In the AUV's tail a spring keeps the oil slightly above sea pressure by pushing on a rolling diaphragm. I need the piston between the two, 12 a year.

All of it is on one axis. The cylinder's bore is 70 mm. The diaphragm is a bought one for a 64 mm piston, 0.7 mm thick, and it folds back in the gap between piston and bore. Over the working stroke of 23 mm the fold lies between 12 and 24 mm behind the piston's crown, and it needs backing there. The spring is stainless, 40 mm outside, and 56 to 79 mm long in use, when it pushes with 120 to 74 N. Its far end is seated in the bonnet. The spring's side is open to the sea, the other is oil. Nothing else guides the piston.

With sea water on one side and a stainless spring inside, acetal is the simple choice: it doesn't corrode, and it is smooth against the rubber. At twelve a year it is turned from bar in two chuckings.

It is a cup. The outside is 64 mm, which leaves 3 mm to the bore for two thicknesses of diaphragm. The crown's edge is rounded to 2 mm so that it doesn't cut the rubber. The skirt is 25 mm long, so it still backs the fold at the end of the stroke where that lies 24 mm behind the crown.

The spring sits in a 40.6 mm bore, 21 mm deep. That depth keeps piston and spring in line, since nothing else does. The crown is 4 mm thick; the spring bears close to the thick wall, and 120 N hardly strains it.

The part in OpenSCAD (millimetres):

```openscad
// Compensator piston. Its axis is x; the crown's face is at x = -21, not at the origin, and the cup opens toward -x.

$fn = 96;

PISTON_X = -21;
PISTON_R = 32;
SPRING_D = 40;

PISTON_L = 25;
CROWN_T = 4;
CUP_R = SPRING_D / 2 + 0.3;
CROWN_FILLET = 2;
RIM_CHAMFER = 0.5;
CUP_CHAMFER = 1;

RIM_X = PISTON_X - PISTON_L;
FLOOR_X = PISTON_X - CROWN_T;

// Half section as [radius, x]
PISTON_SECTION = [
    [0, FLOOR_X],
    [CUP_R, FLOOR_X],
    [CUP_R, RIM_X + CUP_CHAMFER],
    [CUP_R + CUP_CHAMFER, RIM_X],
    [PISTON_R - RIM_CHAMFER, RIM_X],
    [PISTON_R, RIM_X + RIM_CHAMFER],
    for (a = [0 : 5 : 90])
        [PISTON_R - CROWN_FILLET + CROWN_FILLET * cos(a),
         PISTON_X - CROWN_FILLET + CROWN_FILLET * sin(a)],
    [0, PISTON_X]
];

module turned(section) {
    rotate([0, 90, 0])
        rotate_extrude()
            polygon(section);
}

turned(PISTON_SECTION);
```
